A cover for the right shoulder of a floor robot's hood, holding a camera that looks sideways.

- Datum: centre of the camera's back face; x to the rear, y outward, z up.
- Camera: 60 long, 18 high, 12 deep; M3 threads in its back at x ±22, lead at the centre.
- The hood's skin lies 9 inboard of the datum, with a 24 mm hole for the lead. It curves over into the roof.
- Pilot holes for 2.9 mm tapping screws, as x, y, z: (-156, -1, -23), (174, -24, -23), (-24, -119, 172), (251, -117, 130), each square to the skin.
- The console's edge runs at y -188; the hood ends at z -58.
- The side brushes reach y 101; the cover must stay inside them.
- Loads: brushing along walls and trolleys; detergent.
- Needed: 300 a year.

Here the camera stays outside the hood and only its lead goes in, so the cover must bulge past the camera's 12 mm depth. A moulded ABS shell gives the bulge, the curved fit and the pocket together. At about 500 mm long it is still a moderate tool.

The wall is 2.5 mm and follows the hood at 0.3 mm. A pod rises up to 41 mm from it and puts the middle of the camera's front about 11 mm behind the surface. The front's low rear corner stands about 1 mm proud, but straight walls and rails meet the pod first. The pod's tip ends about 33 mm outboard of the datum, well inside the brushes' path.

The pocket is 60.6 × 18.6 mm at its floor and widens outward by 1° a side. Its 2.5 mm floor has two 3.4 mm screw holes and a 10 mm lead hole. The cover's rim also widens outward, for release. On the roof this cut meets the skin at only about 20°, and alone it would leave the upper edge as a feather, which fills badly and chips. That edge is therefore cut back by 4 to 5 mm to an upright face, at least 1 mm high. The face looks inboard, toward the inner half of the tool, so it releases without a slide. Four 3.4 mm holes, two low on the flank and two on the roof, hold the shell on both faces that it wraps. The two on the roof lie 60 to 70° off the tool's draw, so they are drilled after moulding.

The part in CadQuery (millimetres):

```python
"""Right cover, in the robot's coordinates: the brief's datum lies at (266, 479, 938), with the same axes."""

import math
import cadquery as cq


def steps(a, b, n):
    return [a + (b - a) * k / n for k in range(n + 1)]


HALF_L, HALF_W = 659, 481
WAIST, CROWN = 730, 420  # heights
FULL_FRONT, FULL_REAR, FULL_SIDE, FULL_TOP = 5, 7.8, 5, 5  # 2 would be an ellipse
BOW = 0.34  # share of a plain ellipse, which crowns sides, ends and top
COVER_T = 2.5
COVER_LIFT = 0.3
SIDE_EDGE = [(40, 895), (62, 940), (95, 995), (146, 1063), (190, 1098), (228, 1114)]  # front seam of a side cover, x and z
ROOF_EDGE = [(150, 427), (190, 394), (228, 358), (255, 347), (340, 346), (430, 346), (505, 346), (530, 348), (538, 356), (543, 370)]  # its blunt upper edge, x and y; both ends lie off the cover
POD_X, POD_Z, POD_OUT = (180, 256, 425), (893, 962, 1112), 41
CAMERA, POD_CAMERA_Z = (60, 18, 12), 938  # depth camera
CLEAR = {3: 3.4, 4: 4.5, 5: 5.5, 6: 6.6, 8: 9, 10: 11}  # clearance holes


def level(x, y, z):
    """1 on the skin, less inside it."""
    u, v = abs(x) / HALF_L, abs(y) / HALF_W
    plan = (1 - BOW) * (u ** (FULL_REAR if x > 0 else FULL_FRONT) + v**FULL_SIDE) + BOW * (u * u + v * v)
    return plan + (max(z - WAIST, 0) / CROWN) ** FULL_TOP


def hit(start, way):
    """Where a ray from inside meets the skin."""
    near, far = 0, 1000 / math.hypot(*way)
    for _ in range(36):
        mid = (near + far) / 2
        near, far = (mid, far) if level(*(s + w * mid for s, w in zip(start, way))) < 1 else (near, mid)
    return cq.Vector(*(s + w * near for s, w in zip(start, way)))


def top(x, y):
    return cq.Vector(x, y, WAIST + CROWN * (1 - level(x, y, 0)) ** (1 / FULL_TOP))


def normal(p):
    x, y, z = p.toTuple()
    return cq.Vector(
        level(x + 0.1, y, z) - level(x - 0.1, y, z),
        level(x, y + 0.1, z) - level(x, y - 0.1, z),
        level(x, y, z + 0.1) - level(x, y, z - 0.1),
    ).normalized()


def out(p, by):
    return p + normal(p) * by


def surface(spot, us, vs, offset=0):
    """A smooth face through spot(u, v), moved along its normals."""
    def moved(u, v):
        n = (spot(u + 0.01, v) - spot(u - 0.01, v)).normalized().cross((spot(u, v + 0.01) - spot(u, v - 0.01)).normalized())
        return spot(u, v) + n.normalized() * offset

    ribs = [
        cq.Edge.makeSpline([moved(u, v) if offset else spot(u, v) for v in vs], parameters=list(range(len(vs))))
        for u in us
    ]
    return cq.Solid.makeLoft([cq.Wire.assembleEdges([rib]) for rib in ribs]).Faces()[0]


def sheet(spot, us, vs, t):
    """The solid between an outer and an inner skin, closed along their rims."""
    outer, inner = surface(spot, us, vs), surface(spot, us, vs, -t)
    rims = inner.Edges()
    bands = [
        cq.Face.makeRuledSurface(e, min(rims, key=lambda r: (r.positionAt(0.5) - e.positionAt(0.5)).Length))
        for e in outer.Edges()
    ]
    return cq.Solid.makeSolid(cq.Shell.makeShell([outer, inner, *bands])).fix()


def flank(x, z):
    return hit((x, 0, z), (0, 1, 0))


SIDE_SCREWS = [top(242, 360), top(517, 362), flank(110, 915), flank(440, 915)]


def peak(v, start, crest, end):
    """0 at start and end, 1 at the crest: straight flanks with rounded feet and tip."""
    t = (v - start) / (crest - start) if v < crest else (end - v) / (end - crest)
    r = 22 / (crest - start if v < crest else end - crest)
    t = min(max(t, 0), 1)
    return (t * t / (2 * r) if t < r else 1 - r - (1 - t) ** 2 / (2 * r) if t > 1 - r else t - r / 2) / (1 - r)


def side_spot(lean, x):
    a = math.radians(lean)
    p = hit((x, 150, 860), (0, math.cos(a), math.sin(a)))
    return out(p, COVER_LIFT + COVER_T) + cq.Vector(0, POD_OUT * peak(x, *POD_X) * peak(p.z, *POD_Z), 0)


def drafted(plane, size, r, z0, z1):
    """A rounded rectangle that widens by 1 degree from z0 toward z1."""
    grow = abs(z1 - z0) * math.tan(math.radians(1))
    near, far = [
        cq.Sketch().rect(size[0] + 2 * by, size[1] + 2 * by).vertices().fillet(r + by)
        for by in (0, grow)
    ]
    return (
        cq.Workplane(plane)
        .workplane(offset=z0)
        .placeSketch(near, far.moved(cq.Location((0, 0, z1 - z0))))
        .loft()
    )


def camera_boss(floor):
    return drafted(floor, (CAMERA[0] + 5, CAMERA[1] + 5), 4.2, -COVER_T, 45)


def camera_pocket(floor):
    """With holes for two screws from behind and for the lead."""
    screws = cq.Workplane(floor).pushPoints([(-22, 0), (22, 0)]).circle(CLEAR[3] / 2).extrude(-COVER_T)
    lead = cq.Workplane(floor).circle(10 / 2).extrude(-COVER_T)
    return drafted(floor, (CAMERA[0] + 0.6, CAMERA[1] + 0.6), 2, 0, 36).union(screws).union(lead)


def drafted_rim(look, apex, points):
    """The outline of a moulding through points, which widens outward from a far apex."""
    seen = []
    for p in map(look.toLocalCoords, points):
        p = p * (apex / (apex + p.z))
        seen.append(cq.Vector(p.x, p.y, 0))
    outline = cq.Wire.assembleEdges([cq.Edge.makeSpline(seen), cq.Edge.makeLine(seen[-1], seen[0])])
    return cq.Solid.makeLoft(
        [outline.scale(1 + z / apex).moved(cq.Location(look) * cq.Location((0, 0, z))) for z in (-160, 130)]
    )


POD_FLOOR = cq.Plane(origin=(POD_X[1] + 10, 479, POD_CAMERA_Z), xDir=(-1, 0, 0), normal=(0, 1, 0))  # under the camera


def roof_trim():
    """All that lies inboard of the blunt upper edge, where the rim alone would leave a feather."""
    return (
        cq.Workplane("XY", origin=(0, 0, 1000))
        .spline(ROOF_EDGE)
        .lineTo(600, 320)
        .lineTo(100, 320)
        .close()
        .extrude(150)
    )


def side_rim():
    front = [flank(x, z) for x, z in SIDE_EDGE]
    upper = [top(x, 341) for x in (255, 340, 430, 505)]
    rear = [top(532, 345), top(540, 362), top(528, 392), flank(497, 985), flank(478, 930), flank(462, 895)]
    look = cq.Plane(origin=(310, 420, 990), xDir=(-1, 0, 0), normal=(0, 1, 0))
    return drafted_rim(look, 5000, front + upper + rear)


def make_right_cover():
    skin = lambda x, lean: side_spot(lean, -x), steps(-556, -25, 52), steps(1, 60, 40)
    behind_skin = cq.Solid.extrudeLinear(surface(*skin, -COVER_T / 2), POD_FLOOR.zDir * -80)
    cover = (
        cq.Workplane(obj=sheet(*skin, COVER_T))
        .intersect(cq.Workplane(obj=side_rim()))
        .union(camera_boss(POD_FLOOR).intersect(cq.Workplane(obj=behind_skin)))
        .cut(camera_pocket(POD_FLOOR))
        .cut(roof_trim())
    )
    for p in SIDE_SCREWS:
        cover = cover.cut(
            cq.Workplane(cq.Plane(origin=p, normal=normal(p))).circle(CLEAR[3] / 2).extrude(10, both=True)
        )
    return cover


result = make_right_cover()
```
